- Foot of a net post: it rests on the table at z 14 and closes the housing at z 18. x runs from the post's inner face, y from the mid-plane.
- Housing: 21 mm radius about x 25.5, with a lip 13 wide reaching x 0. Screw pilots at (41.8, ±12.8). Its net slot, 4.3 wide at z 18, flares from x 1.6 by 44° a side and needs a floor at z 20.
- Plunger: half-round, radius 10.7, flat back at x 46.8 with an opening 9.4 wide. It slides vertically and needs a guide on its round side, up to z 23.
- Clamp spring: 8.5 outside, 6.5 inside, axis x 51.1, standing at z 18 with up to 37 N.
- Spring anchor at x 25.5: 7 mm pivot, thrust face at z 18, two pawls reaching radius 11.75 at z 16.4 to 19.2. Hold 72 N mm anticlockwise, seen from above, let it click clockwise, and leave the pivot open to a key from below.
- A 34.8 mm flange turns about x 25.5, above z 19.8.
- Quantity: 400,000 a year.

Everything here can face up or down, so one ABS moulding with a straight pull does it. The plate is 4 mm thick, pocketed to a 2 mm floor with ribs.

The clamp spring stands outside the plate's edge, on a tongue 8.8 mm wide that enters the plunger's open back. At x 46.5 the tongue carries 37 N x 4.6 mm = 170 N mm, about 7 MPa in a section 4 mm thick. Five ribs lead that load into the plate. A tapered pin, 6 mm high, centres the spring.

The anchor turns in a 7.3 mm bore inside a ring of six teeth, 1 mm deep, with ramps one way and square faces the other. A collar 5 mm high guides the plunger with 0.2 mm of play. A stub in the housing's slot forms its floor at z 20. The screws' heads are sunk 0.3 mm above the table.

CAD program (FreeCAD, mm):

```python
"""Base plate."""

import FreeCAD as App
import Part
from FreeCAD import Vector
from math import cos, radians, sin, tan

DRAFT = 0.5
LEAN = tan(radians(DRAFT))
PLAY, FIT = 0.3, 0.15  # of running and of locating fits
SKIN, RIB = 2, 1.2
AXIS_X, BARREL_R, FLANK = 25.5, 21, 16.5  # the egg-shaped plan: a circle and two flanks; the back is as the front
JAW_Z = 14
BASE_Z = 18
CUT_X = 46.5
LIP_W, LIP_ROOT, LIP_DRAFT, LIP_R, LIP_BLEND = 13, 10, 5, 1.8, 4
WALL = 1.6
SLOT_W = 1.6
SLOT_Z = 170
SLOT_ROUND = 0.8
MOUTH_Z = SLOT_Z + SLOT_ROUND  # the slot's rounded end, on the lip's face
FUNNEL_W = SLOT_W + 2 * (MOUTH_Z - BASE_Z) * LEAN  # the slot at its bottom
FUNNEL_ANGLE, FUNNEL_X = 44, 12  # the hollow behind the slot
PLATE_SCREWS = [(41.8, 12.8), (41.8, -12.8)]
STEM_X = CUT_X + PLAY
STEM_R = 10.7
WAY_W = 9.4
SPRING_X = 51.1
SPRING_D = 8.5
JAW_END = CUT_X
EDGE_ROUND = 0.5
RIM_W, TONGUE_L, POCKET_R = 3, 20, 0.6
BRACES, BRACE_PITCH, BRACE_T, BRACE_X, BRACE_H = 5, 4.4, 1.5, 32, 1.3  # ribs that carry the tongue
COLLAR_X, COLLAR_TIP, COLLAR_H, COLLAR_PLAY = 44.2, 60, 5, 0.2
STUB_X, STUB_H, STUB_T, STUB_ROUND = 7, 2, 1.4, 0.7  # the stub is the slot's floor, and ends short of the flange's edge
STUB_GAP = 0.05  # to the funnel's flanks: too narrow for the net's tape
PIN_D, PIN_BORE, PIN_H = 6, 3.2, 6  # centres the clamp spring
TEETH, TOOTH_R, TOOTH_H, RING_D, BEARING_D = 6, 10.9, 1, 27, 10.8  # the ratchet that holds the preload
SCREW_HOLE = 2.9
SCREW_BORE = 5.4
PLATE_SCREW_Z = JAW_Z + 2.4
PIVOT_D = 7
PAWL_SPAN = 76


def polygon(z, points):
    corners = [Vector(x, y, z) for x, y in points]
    return Part.makePolygon(corners + corners[:1])


def prism(plan, height):
    return Part.Face(plan).extrude(Vector(0, 0, height))


def drafted(plan, z, height, taper):
    """A prism up from z, or down if height is negative, that narrows by taper; plan(z, inset) is its section."""
    lean = abs(height) * tan(radians(taper))
    return Part.makeLoft([plan(z, 0), plan(z + height, lean)], True, True)


def uprights(shape, x0, x1, y1=BARREL_R):
    """The vertical edges from x0 to x1, less than y1 off the middle."""
    return [
        e
        for e in shape.Edges
        if e.BoundBox.ZLength > 0.5 and x0 < e.CenterOfMass.x < x1 and abs(e.CenterOfMass.y) < y1
    ]


def polar(r, angle):
    return Vector(r * cos(radians(angle)), r * sin(radians(angle)), 0)


def cored_hole(d, depth, position):
    """A hole up from position, drafted about its middle."""
    return Part.makeCone(d / 2 + depth * LEAN * 0.6, d / 2 - depth * LEAN * 0.6, depth, position)


def egg(z, start=None, end=None, tip=None, inset=0.0):
    """A post's plan at z, less inset: round or cut off at start, and rounded to tip or cut off at end."""
    s, c, r = sin(radians(FLANK)), cos(radians(FLANK)), BARREL_R - inset
    x0, x1 = start or AXIS_X + r * s, end or tip - (r - (tip - AXIS_X) * s)
    y0, y1 = [(r - (x - AXIS_X) * s) / c for x in (x0, x1)]
    a, b, c, d = Vector(x0, -y0, z), Vector(x1, -y1, z), Vector(x1, y1, z), Vector(x0, y0, z)
    front = Part.LineSegment(b, c) if end else Part.Arc(b, Vector(tip, 0, z), c)
    back = Part.LineSegment(d, a) if start else Part.Arc(d, Vector(AXIS_X - r, 0, z), a)
    plan = [Part.LineSegment(a, b), front, Part.LineSegment(c, d), back]
    return Part.Wire([curve.toShape() for curve in plan])


def lip_plan(z, inset):
    angle = radians(LIP_DRAFT)
    tip, root = [LIP_W / 2 + x * tan(angle) - inset / cos(angle) for x in (inset, LIP_ROOT)]
    return polygon(z, [(inset, -tip), (LIP_ROOT, -root), (LIP_ROOT, root), (inset, tip)])


def jaw_plan(z, inset):
    """The housing's barrel and lip, as the base plate follows them."""
    barrel = prism(egg(z, end=JAW_END - inset, inset=inset), 1)
    jaw = barrel.fuse(prism(lip_plan(z, inset), 1)).removeSplitter()
    jaw = jaw.makeFillet(LIP_BLEND + inset, uprights(jaw, 1, LIP_ROOT))
    jaw = jaw.makeFillet(LIP_R - inset, uprights(jaw, -1, 1))
    return min(jaw.Faces, key=lambda f: f.CenterOfMass.z).OuterWire


def tongue_plan(z, inset):
    end = SPRING_X + SPRING_D / 2
    r = WAY_W / 2 - PLAY
    x0, x1, y = end - TONGUE_L + inset, end - r, r - inset
    a, b, c, d = Vector(x0, -y, z), Vector(x1, -y, z), Vector(x1, y, z), Vector(x0, y, z)
    plan = [
        Part.LineSegment(a, b),
        Part.Arc(b, Vector(x1 + y, 0, z), c),
        Part.LineSegment(c, d),
        Part.LineSegment(d, a),
    ]
    return Part.Wire([curve.toShape() for curve in plan])


def brace_plan(z, inset):
    x0, x1, y = BRACE_X + inset, COLLAR_X + 1 - inset, BRACE_T / 2 - inset
    return polygon(z, [(x0, -y), (x1, -y), (x1, y), (x0, y)])


def funnel(z, x1, inset=0.0):
    x0 = WALL + inset
    y0 = FUNNEL_W / 2 - inset * tan(radians(45 - FUNNEL_ANGLE / 2))
    y1 = y0 + (x1 - x0) * tan(radians(FUNNEL_ANGLE))
    return polygon(z, [(x0, -y0), (x1, -y1), (x1, y1), (x0, y0)])


def stem_hollow(play, height, angle):
    """The stem's D-shaped hollow, up from z = 0; its walls open out by angle."""
    lean = height * tan(radians(angle))
    r = STEM_R + play
    section = [(-play, 0), (BARREL_R, 0), (BARREL_R, height), (-play - lean, height), (-play, 0)]
    side = Part.Face(Part.makePolygon([Vector(x, -BARREL_R, z) for x, z in section]))
    hollow = side.extrude(Vector(0, 2 * BARREL_R, 0)).common(Part.makeCone(r, r + lean, height))
    return hollow.translated(Vector(STEM_X, 0, 0))


def ratchet(height, angle):
    """Ramps that let the pawls click round clockwise, and square faces that stop them the other way."""
    pitch = 360 / TEETH
    lean = height * tan(radians(angle))
    ramp = Part.Circle(*[polar(TOOTH_R + TOOTH_H * t, pitch * (t - 1)) for t in (0, 0.5, 1)])
    r = ramp.Radius
    # one ramp, which ends at a square face on the x axis
    section = [(-BARREL_R, 0), (0, 0), (lean, height), (-BARREL_R, height), (-BARREL_R, 0)]
    side = Part.Face(Part.makePolygon([Vector(-1, y, z) for y, z in section]))
    tooth = side.extrude(Vector(BARREL_R + 1, 0, 0)).common(Part.makeCone(r, r + lean, height, ramp.Center))
    teeth = [tooth.rotated(Vector(0, 0, 0), Vector(0, 0, 1), PAWL_SPAN / 2 + k * pitch) for k in range(TEETH)]
    return teeth[0].multiFuse(teeth[1:]).removeSplitter()


floor = JAW_Z + SKIN
plate = drafted(jaw_plan, BASE_Z, JAW_Z - BASE_Z, 2)
plate = plate.makeFillet(EDGE_ROUND, [e for e in plate.Edges if e.CenterOfMass.z < JAW_Z + 0.1])

# tongue: the clamp spring's seat
plate = plate.fuse(drafted(tongue_plan, BASE_Z, JAW_Z - BASE_Z, 1))

# between the ribs
depth = BASE_Z - floor
brace_rows = [Vector(0, (k - (BRACES - 1) / 2) * BRACE_PITCH, 0) for k in range(BRACES)]
web = Part.makeBox(BARREL_R, BRACE_T, depth, Vector(AXIS_X, -BRACE_T / 2, floor))
ribs = [Part.makeCylinder(SCREW_BORE / 2 + 1.5, depth, Vector(x, y, floor)) for x, y in PLATE_SCREWS]
ribs.append(Part.makeCylinder(RING_D / 2, depth, Vector(AXIS_X, 0, floor)))
ribs.append(Part.makeBox(RIB, 2 * BARREL_R, depth, Vector(AXIS_X - RIB / 2, -BARREL_R, floor)))
ribs += [web.translated(row) for row in brace_rows]
pockets = prism(egg(floor, end=COLLAR_X - 1, inset=RIM_W), depth)
pockets = pockets.fuse(prism(funnel(floor, FUNNEL_X, FIT + STUB_T), depth))
for rib in ribs:
    pockets = pockets.cut(rib)
pockets = pockets.removeSplitter()
pockets = pockets.makeFillet(POCKET_R, uprights(pockets, AXIS_X - 1, COLLAR_X, BRACE_PITCH))
plate = plate.cut(pockets)

# the ratchet's ring and the ribs stand above the rim
brace = drafted(brace_plan, BASE_Z, BRACE_H, 3)
ring = Part.makeCone(RING_D / 2, RING_D / 2 - BRACE_H * tan(radians(3)), BRACE_H, Vector(AXIS_X, 0, BASE_Z))
plate = plate.fuse(ring)
for row in brace_rows:
    plate = plate.fuse(brace.translated(row))
plate = plate.removeSplitter()
plate = plate.cut(ratchet(BASE_Z + BRACE_H - floor, 1).translated(Vector(AXIS_X, 0, floor)))

# bearing for the spring anchor
plate = plate.fuse(Part.makeCylinder(BEARING_D / 2, BASE_Z - floor, Vector(AXIS_X, 0, floor)))
plate = plate.cut(cored_hole(PIVOT_D + PLAY, BASE_Z - JAW_Z, Vector(AXIS_X, 0, JAW_Z)))

# collar: the plunger's lower guide
collar = drafted(
    lambda z, inset: egg(z, COLLAR_X + FIT + inset, tip=COLLAR_TIP - inset, inset=WALL + 2 * FIT + inset),
    BASE_Z,
    COLLAR_H,
    1,
)
collar = collar.cut(stem_hollow(COLLAR_PLAY, COLLAR_H, 1).translated(Vector(0, 0, BASE_Z)))
plate = plate.fuse(collar)

# stub in the funnel, which keeps the slot open
stub = drafted(lambda z, inset: funnel(z, STUB_X - inset, STUB_GAP + inset), BASE_Z, STUB_H, DRAFT)
stub_hollow = drafted(
    lambda z, inset: funnel(z, FUNNEL_X - inset, FIT + STUB_T - STUB_H * LEAN + inset),
    BASE_Z + STUB_H,
    -STUB_H,
    DRAFT,
)
stub = stub.cut(stub_hollow).removeSplitter()
crest = [e for e in stub.Edges if e.CenterOfMass.z > BASE_Z + STUB_H - 0.01]
crest.sort(key=lambda e: e.Length)
stub = stub.makeFillet(STUB_ROUND, crest[:-2])  # the two long edges stay square, so that no groove opens along the flanks
plate = plate.fuse(stub)

pin = Part.makeCone(PIN_D / 2, PIN_D / 2 - PLAY, PIN_H, Vector(SPRING_X, 0, BASE_Z))
pin_bore = Part.makeCone(PIN_BORE / 2 - 0.2, PIN_BORE / 2, BASE_Z + PIN_H - floor, Vector(SPRING_X, 0, floor))
plate = plate.fuse(pin).cut(pin_bore)

for x, y in PLATE_SCREWS:
    plate = plate.cut(Part.makeCylinder(SCREW_HOLE / 2, BASE_Z - JAW_Z, Vector(x, y, JAW_Z)))
    plate = plate.cut(Part.makeCylinder(SCREW_BORE / 2, PLATE_SCREW_Z - JAW_Z, Vector(x, y, JAW_Z)))

result = plate.removeSplitter()
Part.show(result)
```
